This closes the oil drain at the foot of a sealed transformer tank. It screws into a steel boss, 40 across, threaded M27 x 2. Measure from the boss's rim: a recess 35 across and 1.6 deep holds a flat rubber ring, 27.5 x 34 x 2, and the thread starts below it and runs on to 23 deep. Metal must stop on metal, so that the ring is squeezed to 1.6 and no further.

Oil pressure is 0.3 bar at most, at up to 100 °C. It's opened perhaps twice in the tank's life, with an ordinary spanner. A 1 mm tamper-seal wire must pass through it and reach an eye 27 above the axis and 10 behind the rim. Outdoors; 1,200 a year.

Pressure on the 35 mm recess pushes with only about 29 N, so sealing and handling decide the shape. I turn it from S235 bar and paint it like the tank.

A 38 mm collar, 3 thick, lands on the boss's rim outside the recess. That is the metal stop, and it leaves the rubber at 1.6. Under the collar a neck 24 across and 4 long keeps the thread away from the ring. The thread runs from there to 18 deep, with a 1.5 chamfer to start it.

Above the collar the head is milled to a 32 mm hexagon, 11 high. Its corners measure 37, so they stay within the collar. A 3 mm hole crosses the head from flat to flat, 9 above the seat, where the seal wire can pass and turn back to its eye.

CAD program (OpenSCAD, mm):

```openscad
// Drain plug.

$fn = 96;

DRAIN_THREAD = 27;
DRAIN_PLUG_L = 18;
PLUG_COLLAR_D = 38;
PLUG_COLLAR_H = 3;
PLUG_FLATS = 32;
PLUG_HEAD_H = 14;
SEAL_WIRE_D = 3;
SEAL_WIRE_Z = 9;
PLUG_NECK_D = 24;
PLUG_NECK_L = 4;

r = DRAIN_THREAD / 2;
neck = PLUG_NECK_D / 2;
collar = PLUG_COLLAR_D / 2;

difference() {
    rotate_extrude()
        polygon([
            [0, -DRAIN_PLUG_L], [neck, -DRAIN_PLUG_L], [r, r - neck - DRAIN_PLUG_L],
            [r, -PLUG_NECK_L], [neck, -PLUG_NECK_L], [neck, 0],
            [collar, 0], [collar, PLUG_HEAD_H - 2],
            [PLUG_FLATS / 2 - 0.5, PLUG_HEAD_H], [0, PLUG_HEAD_H]
        ]);

    translate([0, 0, PLUG_COLLAR_H])
        linear_extrude(PLUG_HEAD_H)
            difference() {
                circle(PLUG_COLLAR_D);
                rotate(30) circle(PLUG_FLATS / 2 / cos(30), $fn = 6);
            }

    translate([0, 0, SEAL_WIRE_Z])
        rotate([0, 90, 0])
            cylinder(h = 2 * PLUG_COLLAR_D, d = SEAL_WIRE_D, center = true);
}
```
